Pressing this button switches a toy aircraft on and off. It passes a finger's push through the roof to a small switch on the circuit board inside. Heights are from the top of the switch's knob.

- Knob: round, 3.5 mm across, 9.5 mm free length. It moves 0.25 mm at 3.5 N and carries the button.
- Roof: a hole 11.3 mm across, whose outer rim is 5.3 mm up. Its collar ends 1.6 mm up, where a lead-in widens the hole to 12.1 mm. The collar is 13.3 mm across outside.
- The button must stand proud of the rim even when pressed, and must not fall out or be pulled out through the roof.
- It is fitted by hand before the roof goes on, without glue.
- It should stand out in colour; 40,000 a year.

Two fits settle the shape: a loose one in the roof and a tight one on the knob. The cap is 11 mm across at the flange and 10.9 mm at the rim, which leaves about 0.2 mm all round in the hole. It ends 5.9 mm above the knob, so it stands 0.6 mm proud at rest and 0.35 mm when pressed.

A flange 13 mm across sits under the collar with 0.4 mm of air. It laps the widened mouth by about 0.4 mm a side, so the button cannot be pulled out.

The hollow stem grips the last 3 mm of the knob. Its bore is 3.6 mm, and four small crush ribs take up the play, so the mould need not hit a press fit exactly. A shoulder in the bore rests on the knob's rim and carries the push.

It is moulded in red ABS, which needs no paint. The cap's side is cored to about 1 mm and its top to 1.2 mm. The stem is 0.9 mm thick round the knob, but 1.4 mm where it meets the top, so a faint ring may sink in the top there; a fine texture on that face of the mould hides it. The mould parts at the flange, where the gate is hidden.

The part in CadQuery (millimetres):

```python
"""Power button. Its hollow stem is pushed onto the switch's knob.

The constants give heights over the ground under the aircraft. The part's own z = 0 is the flange's upper face, 1.2 mm above the knob's top.
"""

import cadquery as cq

SEAM = 35.3  # the shells meet at this height
WALL = 1.0
PLAY = 0.1  # between mouldings
CRUSH_R, CRUSH = 0.4, 0.04  # crush ribs: their radius, and how far they are flattened
BUTTON_D = 11
BUTTON_TOP = 56.2
BUTTON_FLANGE_Z = 51.5
BUTTON_FLANGE_D = 13
STEM_D = 5.4
STEM_GRIP = 3
BOARD = (32, 44, 0.8)
GROMMET_FLANGE = 1.2
BOARD_Z = SEAM + GROMMET_FLANGE
BOARD_TOP = BOARD_Z + BOARD[2]
SWITCH_H = 13
SWITCH_KNOB_D = 3.5


def turned(*profile):
    """A round body about z from corners (radius, z)."""
    return cq.Workplane("XZ").polyline(profile).close().revolve(360, (0, 0, 0), (0, 1, 0))


def crush_ribs(r, count, z0, z1):
    """Drafted beads on a circle, whose lower ends are pointed."""
    bead = turned((0, z0), (CRUSH_R / 2, z0), (CRUSH_R, z0 + 1), (CRUSH_R + (z1 - z0 - 1) / 100, z1), (0, z1)).val()
    return cq.Workplane("XY").polarArray(r, 0, 360, count, rotate=False).eachpoint(lambda loc: bead.moved(loc))


def rims(*radii):
    """Picks the circular edges of these radii."""
    return lambda e: any(abs(e.radius() - radius) < 1e-3 for radius in radii)


r, top, knob = BUTTON_D / 2, BUTTON_TOP - BUTTON_FLANGE_Z, BOARD_TOP + SWITCH_H - BUTTON_FLANGE_Z
bore, stem_end = (SWITCH_KNOB_D + PLAY) / 2, knob - STEM_GRIP
button = (
    turned((0, top), (r - 2.2, top), (r - 1.7, top - 0.3), (r - 1.2, top), (r - 0.08, top), (r, 0), (BUTTON_FLANGE_D / 2, 0), (BUTTON_FLANGE_D / 2, -WALL),
           (r - WALL, -WALL), (r - WALL - 0.1, top - 1.2), (STEM_D / 2 + 0.1, top - 1.2), (STEM_D / 2, stem_end),
           (bore + 0.2, stem_end), (bore, stem_end + 0.3), (bore, knob), (bore - 0.35, knob), (bore - 0.42, top - 1.2), (0, top - 1.2))
    .edges("%CIRCLE").filter(rims(r - 0.08)).fillet(0.6)
    .edges("%CIRCLE").filter(rims(r - WALL - 0.1, STEM_D / 2 + 0.1)).fillet(0.4)
    .union(crush_ribs(SWITCH_KNOB_D / 2 + 0.01 + CRUSH_R - CRUSH, 4, stem_end + 0.3, knob + 0.2))
)

result = button
```
